Inside a hydraulic overload valve, this part passes a spring's force to a 4 mm steel ball that closes a 2 mm hole. It moves in a 12.5 mm bore. The spring is 12 mm outside, of 2 mm wire, and presses with 196 N; when the ball lifts, by up to 1 mm, oil must get past this part to an outlet behind it. The ball has to stay centred, or the valve leaks. It works in clean hydraulic oil, and 2,000 valves are built a year.

The seat is a small turned piece with a disc, a stem and a dimple.

The disc is 12 mm across, as wide as the spring, and 3 mm thick. In the 12.5 mm bore it is guided, yet the ring left open round it is 9.6 mm², three times the area of the 2 mm hole, so it doesn't throttle the oil.

The stem, 7.5 mm across and 5 mm long, stands inside the spring's 8 mm bore and keeps the two in line. In the other face is a 90° dimple, 3 mm wide. The 4 mm ball touches it on a circle of 2.8 mm, just inside the rim, so it centres itself and is pushed straight at its hole.

At 196 N nothing needs hardening, and free-cutting steel turns quickly from bar. The dimple is made in a second set-up, and tumbling takes off burrs that could lodge in the valve.

The model, in CadQuery:

```python
"""Spring seat."""

import cadquery as cq

SEAT_DISC = (12, 3)
SEAT_STEM = (7.5, 5)
SEAT_DIMPLE = 3


def turned(outline):
    """A body of revolution from (diameter, z) points."""
    return (
        cq.Workplane("XZ")
        .polyline([(d / 2, z) for d, z in outline])
        .close()
        .revolve(360, (0, 0, 0), (0, 1, 0))
    )


(disc, height), (stem, length) = SEAT_DISC, SEAT_STEM

result = turned([(0, SEAT_DIMPLE / 2), (SEAT_DIMPLE, 0), (disc - 1, 0), (disc, 0.5), (disc, height), (stem, height),
                 (stem, height + length - 0.5), (stem - 1, height + length), (0, height + length)])
```
